A short shaft brings the drive from a greased chain case out to the track sprocket of a sewer crawler, at about 100 rpm and up to 11 N m. Measured outward from the vehicle's middle plane, it carries a 15 × 28 × 7 mm ball bearing at 104 to 111 mm, a chain sprocket with a 12 mm hub at 111 to 123, a lip seal for a 19 mm shaft at 126.5 to 131.5, a 15 × 32 × 9 mm bearing at 132 to 141, a loose spacer to 166.6, and the track sprocket's hub to 187, clamped by a 21 mm disc; both sprockets have 15 mm bores and 5 mm keyways. Track pull and ground shocks load it with up to 750 N at 168 mm, its outer end runs in sewage, and 200 are made a year.

The worst section is at the outer bearing: 750 N × 31.5 mm = 24 N m, or 71 MPa on 15 mm, with 17 MPa of torsion from 11 N m. Stainless 303 bears that and does not rust under the seal, so I turn the shaft from bar.

Between the two 15 mm ends stands a 19 mm collar from 123 to 132 mm. It is the seal's running land, and its two shoulders locate the inner sprocket and the outer bearing. The inner key seat runs on into the collar but ends at 125.5 mm, 1 mm short of the seal.

Beyond 142 mm the shaft is 14.98 mm, so that spacer and sprocket slide on. It ends 0.3 mm inside the sprocket's face, so the disc clamps the sprocket and not the shaft. Two M3 threads in the end hold the disc.

The model, in CadQuery:

```python
"""Drive shaft."""

import cadquery as cq

PITCH = {2: 0.4, 2.5: 0.45, 3: 0.5, 4: 0.7, 5: 0.8, 6: 1.0, 8: 1.25}  # ISO metric coarse
AXLE_D = 15
KEY_W = 5
KEY_SEAT = 4.5
RECESS_Y = 187
FRAME_Y = 132
CASE_Y = (102, 122)
CASE_DEPTH = 11


def tapped(body, points, z, d, depth):
    """Blind threads, drilled three pitches deeper."""
    return (
        body.copyWorkplane(cq.Workplane("XY", origin=(0, 0, z)))
        .pushPoints(points)
        .cboreHole(round(d - PITCH[d], 2), d, depth, depth + 3 * PITCH[d])
    )


def key_seat(ends, square=True):
    """A keyway, P9, on the +x side of a shaft along z; it runs on past a key's square end."""
    width = KEY_W - 0.02
    z0 = ends[0] + KEY_W / 2
    z1 = ends[1] if square else ends[1] - KEY_W / 2
    return (
        cq.Workplane("YZ", origin=(KEY_SEAT, 0, (z0 + z1) / 2))
        .slot2D(z1 - z0 + width, width, 90)
        .extrude(AXLE_D - KEY_SEAT)
    )


TRANSFER_SEAT_Y = CASE_Y[1] - CASE_DEPTH
TRANSFER_KEY = (TRANSFER_SEAT_Y, CASE_Y[1] + 1)  # as long as the inner sprocket's hub: 77 MPa at peak torque
TRACK_KEY = (167, 185)
DISC_SCREWS = [(0, 4.2), (0, -4.2)]


def make_drive_shaft():
    start, end, seat = TRANSFER_SEAT_Y - 7, RECESS_Y - 0.3, AXLE_D - 0.02
    profile = [
        (0, start),
        (AXLE_D / 2 - 0.5, start),
        (AXLE_D / 2, start + 0.5),
        (AXLE_D / 2, CASE_Y[1] + 1),
        (19 / 2, CASE_Y[1] + 1),
        (19 / 2, FRAME_Y - 1),
        (18 / 2, FRAME_Y),
        (AXLE_D / 2, FRAME_Y),
        (AXLE_D / 2, FRAME_Y + 10),
        (seat / 2, FRAME_Y + 10),
        (seat / 2, end - 0.5),
        (seat / 2 - 0.5, end),
        (0, end),
    ]
    shaft = (
        cq.Workplane("XZ")
        .polyline(profile)
        .close()
        .revolve(360, (0, 0, 0), (0, 1, 0))
        .cut(key_seat(TRANSFER_KEY))
        .cut(key_seat(TRACK_KEY, square=False))
    )
    return tapped(shaft, DISC_SCREWS, end, 3, 8)


result = make_drive_shaft()
```
